From the lower terminal of a switch's middle pole, 231 A must reach a cable stud to the right.

Measure from the terminal's M8 bolt on its front face: x right, y up, z forward, in mm. The terminal is 20 wide.
- Post M6 at (62, −55) and another at (198, −60), both with tops at z = 0.
- Cable stud M10, pressed in at (247, −60); lug seat at z = 25, wanting a pad 30 wide.
- The phase above runs the whole way on z = 0 with its lower edge at y = −35, and widens downwards from x = 258; its riser starts at x = 25.
- The phase below has its upper edge at y = −75 and ends at x = 182. Its last 32 mm lie forward, from z = 20.

Hold 8 mm of air everywhere. The cable can load the stud with 150 N. 500 a year, indoors.

A 20 × 5 mm copper bar carries 231 / 100 = 2.3 A/mm². Beside the first post's 6.6 mm hole 67 mm² is left, a short neck at 3.4 A/mm².

The bar drops from the bolt and runs right at y = −55, 10 mm from both neighbours. The lug wants 30 mm, and the phase above never ends, so the bar can only widen downwards. It does so between x = 178 and 188. Where that overlaps the end of the lower phase, the latter lies 15 mm in front.

The wide part also takes in the second post. There 150 N on the stud, 49 mm away, gives 150 × 49 / (23 × 5² / 6) = 77 MPa.

From x = 210 to 230 the bar steps 20 mm forward to the lug's level. Laser cutting gives the changing width at no extra cost; bending and tinning follow.

CAD program (CadQuery, mm):

```python
"""Output bar L2."""

import math
import cadquery as cq

pole_x, pitch, bar_w, bolt, bolt_y, lap = -12.5, 35, 20, 8, 54, 10
SWITCH_X, Q2_HEIGHT = -194.5, 379
BAR_T = 5
CLEAR = {4: 4.5, 5: 5.5, 6: 6.6, 8: 9, 10: 11}  # holes for screws
BAR_END = 15  # from a lug's stud M8 or M10
OUTPUT_HEIGHTS = (240, 270, 300)
LUG_STUD, LUG_PAD, FIRST_LANE, LANE_PITCH = 10, 30, -45, 40
STUD_XS = [FIRST_LANE + (1 + 2 * k) * LANE_PITCH for k in range(3)]
PAD_SHIFT, PAD_LEAD = (LUG_PAD - bar_w) / 2, 10  # a narrow bar widens downwards before its end post
JOGGLE = 20
JOGGLE_IN = 17
BAR_BEND_R = 6
END_POST_IN = 49
END_POST_HOLE = 7
OUTPUT_POST_X = -110  # posts on the plate


def outline(plane, corners, depth):
    """A prism through corners (x, y, radius), reaching depth to each side of the plane."""
    points = [c[:2] for c in corners]
    body = cq.Workplane(plane).workplane(offset=-depth).polyline(points).close().extrude(2 * depth)
    for x, y, radius in corners:
        if radius:
            middle = cq.Plane.named(plane).toWorldCoords((x, y)).toTuple()
            body = body.edges(cq.selectors.NearestToPointSelector(middle)).fillet(radius)
    return body


phase = 1

x, y = SWITCH_X + pole_x + phase * pitch, Q2_HEIGHT - bolt_y  # the switch terminal's bolt on the panel
w, run, rise = bar_w / 2, STUD_XS[phase] - x, OUTPUT_HEIGHTS[phase] - y
stud = rise - PAD_SHIFT
tip, raised = run + BAR_END, run - JOGGLE_IN
post = (run - END_POST_IN, stud)
widen, spread = post[0] - PAD_LEAD, LUG_PAD - bar_w

plan = [
    (-w, lap, 2),
    (w, lap, 2),
    (w, rise + w, 4),
    (tip, rise + w, 2),
    (tip, rise + w - LUG_PAD, 2),
    (widen, rise + w - LUG_PAD, 4),
    (widen - spread, rise - w, 4),
    (-w, rise - w, bar_w + 4),
]

# The section of the sheet, bent with inside radius BAR_BEND_R
shift = BAR_T * math.tan(math.radians(45 / 2))
section = [
    (-w - 1, 0, 0),
    (raised - JOGGLE, 0, BAR_BEND_R + BAR_T),
    (raised, JOGGLE, BAR_BEND_R),
    (tip + 1, JOGGLE, 0),
    (tip + 1, JOGGLE + BAR_T, 0),
    (raised - shift, JOGGLE + BAR_T, BAR_BEND_R + BAR_T),
    (raised - JOGGLE - shift, BAR_T, BAR_BEND_R),
    (-w - 1, BAR_T, 0),
]

result = (
    outline("XZ", section, abs(rise) + LUG_PAD)
    .intersect(outline("XY", plan, 2 * JOGGLE))
    .copyWorkplane(cq.Workplane("XY", origin=(0, 0, 2 * JOGGLE)))
    .pushPoints([(0, 0)])
    .hole(CLEAR[bolt])
    .pushPoints([(OUTPUT_POST_X - x, rise)])
    .hole(CLEAR[6])
    .pushPoints([post])
    .hole(END_POST_HOLE)
    .pushPoints([(run, stud)])
    .hole(LUG_STUD)
)
```
